First reduction after the motor of a toy truck, 400,000 pieces a year. All gears are module 0.3 with 20 degree teeth. Heights are in mm above the deck.

It turns on a fixed 0.8 steel pin. The motor's pinion, 9 teeth, shifted outward by 0.3 module, is 4.35 away and spans 0.2 to 2.0. The gear it must drive has 25 teeth, shifted inward by 0.3, stands 5.25 away and spans 1.4 to 2.3. Beneath that gear, on the same axis, hangs a pinion with a tip radius of 1.86, from 0.1 to 1.4. It must not be touched.

A cover lies at 2.4, with a 2.8 hole over the pin. The motor gives 0.08 mN m at stall, and under load this gear runs at about 6,000 rpm, without oil. Make the reduction as large as the space allows.

The wheel lies at the same height as the neighbour's hanging pinion, and that limits its size. With 20 teeth its tip radius is 3.21 mm: 3.21 + 1.86 = 5.07, which leaves 0.18 mm in the 5.25 mm distance. One tooth more would leave 0.03 mm. Twenty also fits the 4.35 mm to the motor, (9 + 20) × 0.3 / 2.

The output pinion has 10 teeth, which with the 25 of the next gear makes up 5.25 mm. It rises 1.2 mm above the 0.9 mm wheel and so covers the next gear's height. It is shifted outward by 0.3 module, which thickens its roots.

The load is tiny, 0.08 × 20 / 9 = 0.18 mN m, but the speed is high. Acetal suits that, dry on steel, with 0.05 mm of play in a 0.85 mm bore. It is injection moulded in one piece and gated on the pinion's end, under the hole in the cover.

The part in build123d (millimetres):

```python
"""First gear. z = 0 is the wheel's underside, 0.2 above the deck; the pinion points up."""

from math import acos, cos, pi, radians, sin, tan
from build123d import *

DRAFT = 0.7
LEAD = 0.2  # lead-in of a hole for which none is given; the gear's bore has 0.1
SIDES = (-1, 1)
MODULE, PRESSURE_ANGLE, SHIFT, BACKLASH = 0.3, radians(20), 0.3, 0.06
FIRST_TEETH = 20
PINION_TEETH = 10
GEAR_T = 0.9
GEAR_STEP = 1.2
GEAR_BORE = 0.85


def lean(height, draft=DRAFT):
    return abs(height) * tan(radians(draft))


def polar(radius, angle):
    return (radius * cos(angle), radius * sin(angle))


def outline(corners, plane, r=0):
    """A polygon; a corner's third number, or r, rounds it."""
    with BuildSketch(plane) as sketch:
        with BuildLine():
            Polyline([c[:2] for c in corners], close=True)
        make_face()
        for c in corners:
            if radius := (c[2] if len(c) > 2 else r):
                fillet(sketch.vertices().sort_by_distance((*c[:2], 0))[0], radius)
    return sketch.sketch


def turned(profile, plane, mode=Mode.ADD):
    """Revolves (radius, height) corners about the plane's normal."""
    section = Plane(plane.origin, x_dir=plane.x_dir, z_dir=-plane.y_dir)
    return revolve(outline(profile, section), Axis(plane.origin, plane.z_dir), mode=mode)


def bore(plane, d, z, lead=LEAD, draft=0):
    """A hole from its mouth z[0], where it has a lead-in, to z[1]."""
    way = 1 if z[1] > z[0] else -1
    mouth = [(d / 2 + lead, z[0]), (d / 2, z[0] + way * lead)] if lead else [(d / 2, z[0])]
    return turned([(0, z[0]), *mouth, (d / 2 - lean(z[1] - z[0], draft), z[1]), (0, z[1])], plane, Mode.SUBTRACT)


def tooth_angle(count, shift, radius):
    """Half the angle that an involute tooth fills at that radius."""
    pitch = MODULE * count / 2
    pressure = acos(min(pitch * cos(PRESSURE_ANGLE) / radius, 1))
    involute = lambda a: tan(a) - a
    return (pi / 2 + 2 * shift * tan(PRESSURE_ANGLE)) / count - BACKLASH / 4 / pitch + involute(PRESSURE_ANGLE) - involute(pressure)


def teeth(count, z):
    """A spur gear's outline with a tooth on +x; pinions are shifted out, wheels in."""
    shift, addendum = (SHIFT, 0.9) if count < 17 else (-SHIFT, 1)
    pitch = MODULE * count / 2
    root, tip = pitch - MODULE * (1.25 - shift), pitch + MODULE * (addendum + shift)
    start = max(root, pitch * cos(PRESSURE_ANGLE))
    radii = (start, (start + tip) / 2, tip)
    with BuildSketch(Plane.XY.offset(z)) as gear:
        with BuildLine():
            for k in range(count):
                point = lambda r, s, k=k: polar(r, 2 * pi * k / count + s * tooth_angle(count, shift, r))
                for s in SIDES:
                    ThreePointArc([point(r, s) for r in radii])
                    if start > root:
                        Line(point(root, s), point(start, s))
                Line(point(tip, -1), point(tip, 1))
                Line(point(root, 1), point(root, -1, k + 1))
        make_face()
    return gear.sketch


wheel = FIRST_TEETH
pinion = PINION_TEETH
length = GEAR_STEP

with BuildPart() as gear:
    extrude(teeth(wheel, 0), amount=GEAR_T)
    extrude(teeth(pinion, GEAR_T if length > 0 else 0), amount=length)
    bore(Plane.XY, GEAR_BORE, (min(length, 0), GEAR_T + max(length, 0)), 0.1)

result = gear.part
```
